Two square fingers slide in open channels in a small air-driven housing. This piece closes the channels from above. Datum: centre of its underside, y toward the front.

- Room: 34 mm wide and 25 mm long, between a shoulder at the rear and the housing's front face. The top is level with the shoulder, 5 mm up.
- Fingers 6.92 mm wide run at x ±7.25, 0.04 mm below the underside, greased, 8.5 mm back and forth.
- A 2.5 mm hardened pin stands 1.6 mm above the underside at x 0, y 0.9. It places the piece.
- Four M2 × 6 screws, heads 3.8 × 2 mm, at x ±14, y ±9.25. Heads sunk; at least 3 mm of thread in the housing.
- Two M2.5 mounting bolts pass at x ±14, y 3.5.
- -10 to 60 °C. 3,000 a year.

The underside is a sliding face, so I choose 6063-T6, hard anodised. It is cut from an extruded strip 33 mm wide, with the top profile already in it, including a shallow recess 10.6 mm wide.

The pin alone should place the cover, all but its angle: a round pin lets it turn, and the screws stop that within about 0.3° either way. The pin enters a blind 2.6 mm hole, 2.2 mm deep, and everything else gets more room: 2.2 mm holes for the M2 screws, 2.9 mm for the M2.5 bolts, and a length of 24.8 mm that stays 0.1 mm clear of the shoulder while the cover is square. Turned as far as the screws allow, a rear corner, 16.5 mm out, moves about 0.1 mm and touches, so the gap is made even by eye before the screws are tightened.

The screw heads sit in counterbores 4.2 mm wide and 2.4 mm deep, 0.4 mm below the top. That leaves 2.6 mm of metal under each head and 3.4 mm of screw in the housing. The holes are drilled blind from above and open when the underside is faced, which keeps burrs off the sliding face.

The model, in CadQuery:

```python
"""Cover."""

from math import cos, radians, sin, tan
import cadquery as cq

SIDES = (-1, 1)  # finger A, finger B
PLAY, FINGER_PLAY = 0.06, 0.08  # in bored and in milled guides; the hard anodising takes 0.025 of each
EDGE = 0.2
LEAD_IN = 0.3
LENGTH = 57
HEIGHT = 16
CORNER_R = 0.3
AXIS_X, AXIS_Z = 7.25, 7.5
STEP_Y = 32
CHANNEL = 7
STEP_L, STEP_Z = LENGTH - STEP_Y, AXIS_Z + CHANNEL / 2
COVER_GAP = 0.1  # the pin places the cover, which stays clear of the shoulder
COVER_W, COVER_L, COVER_T = 33, STEP_L - 2 * COVER_GAP, HEIGHT - STEP_Z
COVER_Y = STEP_Y + STEP_L / 2
COVER_RECESS_W, COVER_RECESS_DEPTH = 10.6, 0.5
HOLE_X = 14
SCREW_PITCH = 18.5
SCREW_CLEAR_D, SCREW_SINK_D, SCREW_SINK = 2.2, 4.2, 2.4
MOUNT_YS = (26, 48)
COVER_MOUNT_D = 2.9
REACH = 26.5
FINGER_L = 41.5  # drawn in, it nearly reaches the channel's end; out, 14 of its flank are guided
HEEL_RAMP, HEEL_ANGLE = 1.5, 20  # the slant at a finger's rear end, locked by a cam that turns on the pin
HEEL_RISE = HEEL_RAMP * tan(radians(HEEL_ANGLE))
FINGER_W = CHANNEL - FINGER_PLAY
HEEL_Y = LENGTH + REACH - FINGER_L  # extended
CAM_SWING = 8
LOBE_R = 0.7
LOBE_BACK = 4.5
LOCK_PLAY = 0.15
FLANK_X = AXIS_X - FINGER_W / 2
LOBE_X = (FLANK_X - PLAY - LOBE_R + LOBE_BACK * sin(radians(CAM_SWING))) / cos(radians(CAM_SWING))
LOCKING_LOBE = cq.Vector(
    LOBE_X * cos(radians(CAM_SWING)) + LOBE_BACK * sin(radians(CAM_SWING)),
    LOBE_X * sin(radians(CAM_SWING)) - LOBE_BACK * cos(radians(CAM_SWING)),
)
LOCK_Y = HEEL_Y + HEEL_RISE - (LOCKING_LOBE.x - FLANK_X) * tan(radians(HEEL_ANGLE)) - LOBE_R / cos(radians(HEEL_ANGLE))
PIVOT_Y = round(LOCK_Y - LOCK_PLAY - LOCKING_LOBE.y, 1)
COVER_PILOT_D, COVER_PILOT = 2.6, 2.2  # the pin's top end locates the cover


def point_l(d, angle=118):
    return d / 2 / tan(radians(angle / 2))


def mirrored(half):
    """A closed outline from its right half."""
    return half + [(-x, z) for x, z in reversed(half)]


def drilling(d, depth, mouth_d, angle=118):
    """The room of a hole along +Z, with a countersunk mouth and the drill's point."""
    return (
        cq.Workplane("XZ")
        .polyline([(0, 0), (mouth_d / 2, 0), (d / 2, (mouth_d - d) / 2),
                   (d / 2, depth), (0, depth + point_l(d, angle))])
        .close()
        .revolve(360, (0, 0), (0, 1))
    )


cover = (
    cq.Workplane("XZ")
    .polyline(mirrored([(COVER_W / 2, 0), (COVER_W / 2, COVER_T), (COVER_RECESS_W / 2, COVER_T),
                        (COVER_RECESS_W / 2 - COVER_RECESS_DEPTH, COVER_T - COVER_RECESS_DEPTH)]))
    .close()
    .extrude(COVER_L / 2, both=True)
    .faces(">Z").edges("<X or >X").fillet(CORNER_R)
    .faces("<Y or >Y").edges().chamfer(EDGE)
)
cover = (
    cover.copyWorkplane(cq.Workplane("XY", origin=(0, 0, COVER_T)))
    .rarray(2 * HOLE_X, SCREW_PITCH, 2, 2)
    .cboreHole(SCREW_CLEAR_D, SCREW_SINK_D, SCREW_SINK)
    .rarray(2 * HOLE_X, SCREW_PITCH, 2, 2)
    .cskHole(SCREW_SINK_D, SCREW_SINK_D + 2 * EDGE, 90, depth=1)
    .pushPoints([(s * HOLE_X, MOUNT_YS[1] - COVER_Y) for s in SIDES])
    .cskHole(COVER_MOUNT_D, COVER_MOUNT_D + 2 * LEAD_IN, 90)
)
pilot = drilling(COVER_PILOT_D, COVER_PILOT, COVER_PILOT_D + 2 * LEAD_IN, 140)
cover = cover.cut(pilot.translate((0, PIVOT_Y - COVER_Y, 0)))

result = cover
```
